Background: the upper deck of a small quadcopter, on which the pilot straps the battery.

Requirements, in mm from the craft's centre, y aft:
- It rests on four posts 4 across at (±13.4, −36) and (±8.1, 61.4), each with an M2 screw from above. It also presses on the plastic sleeves round them.
- Battery of 88 g, pulling with up to 4.7 N in hard manoeuvres. The strap goes round the plate near the centre and must not creep fore or aft.
- Two battery leads, 3 thick, rise past the front edge between the front posts, at about y −35.
- Two plastic parts stand up past the plate: the camera pod, whose back is at y −39.4, and on the centre line a boss of the tail mount, 8 across, which leans aft and at the plate's height starts at about y 59.
- Mass counts, as on any aircraft.
- Quantity: 500 a year.

The load is light and the span long. Taking 4.7 N in the middle of the 97 mm between post rows, and the narrowest section at a window (12.4 mm of metal), the stress is (4.7 × 97 / 4) / (12.4 × 1.5² / 6) = 25 MPa. So 1.5 mm 7075-T6 sheet is ample, routed and anodised.

That leaves room to take metal away. The waist is 22 mm wide, with two drop-shaped windows on the centre line. Pointed corners stand out on both sides ahead of and behind the waist, so the strap lies between them and can't leave the waist.

At the front the plate reaches forward only as two ears over the posts. The notch between them, back to y −31, passes the battery leads. There is a narrower notch at the tail, forward to y 53.5, which clears the tail mount's boss. The screw holes are 2.2 mm.

CAD program (FreeCAD, mm):

```python
"""Top plate."""

import math
import FreeCAD as App
import Part
from FreeCAD import Vector

M2_CLEAR = 2.2
PLATE_T = 1.5
FRONT_POST, REAR_POST = (13.4, -36), (8.1, 61.4)


def outline(corners):
    """A face through corners (x, y, radius), each rounded by its radius."""
    ends, arcs = [], []
    for before, (x, y, r), after in zip(corners[-1:] + corners, corners, corners[1:] + corners[:1]):
        tip = Vector(x, y, 0)
        a, b = (Vector(*before[:2], 0) - tip).normalize(), (Vector(*after[:2], 0) - tip).normalize()
        half = a.getAngle(b) / 2
        start, end = tip + a * (r / math.tan(half)), tip + b * (r / math.tan(half))
        middle = tip + (a + b).normalize() * (r / math.sin(half) - r)
        ends.append((start, end))
        arcs.append(Part.Arc(start, middle, end).toShape())
    edges = []
    for arc, (_, start), (end, _) in zip(arcs, ends, ends[1:] + ends[:1]):
        edges += [arc, Part.LineSegment(start, end).toShape()]
    return Part.Face(Part.Wire(edges))


def both_sides(half):
    return half + [(-x, y, r) for x, y, r in reversed(half)]


def drop(wide_y, wide_r, narrow_y, narrow_r):
    """A drop-shaped window on the centre line."""
    lean = (wide_r - narrow_r) / (narrow_y - wide_y)
    flank = [Vector(r * math.sqrt(1 - lean**2), y + r * lean, 0) for y, r in ((wide_y, wide_r), (narrow_y, narrow_r))]
    way = math.copysign(1, narrow_y - wide_y)
    left = [Vector(-p.x, p.y, 0) for p in flank]
    return Part.Face(Part.Wire([
        Part.LineSegment(flank[0], flank[1]).toShape(),
        Part.Arc(flank[1], Vector(0, narrow_y + way * narrow_r, 0), left[1]).toShape(),
        Part.LineSegment(left[1], left[0]).toShape(),
        Part.Arc(left[0], Vector(0, wide_y - way * wide_r, 0), flank[0]).toShape(),
    ]))


POSTS = [(side * x, y) for x, y in (FRONT_POST, REAR_POST) for side in (1, -1)]

waist, front, rear = 11, FRONT_POST[1] - 3, REAR_POST[1] + 3
up = Vector(0, 0, PLATE_T)
plate = outline(both_sides([
    (9.6, -31, 5.5), (10.4, front, 2.6), (16.4, front, 3), (16.4, -32, 3), (13, -28.5, 2), (13, -23.5, 1.5), (15.6, -20.3, 2), (waist, -15.3, 2),
    (waist, 17, 1.5), (16.3, 21.6, 1.8), (waist, 26.3, 1.5), (waist, rear, 2.9), (5.1, rear, 2.9), (4.6, 53.5, 4.4)])).extrude(up)
windows = [drop(-10.3, 4.8, 7.2, 1.3).extrude(up), drop(32, 4.7, 14.6, 1.5).extrude(up)]
holes = [Part.makeCylinder(M2_CLEAR / 2, PLATE_T, Vector(x, y, 0)) for x, y in POSTS]

result = plate.cut(windows + holes)
Part.show(result)
```
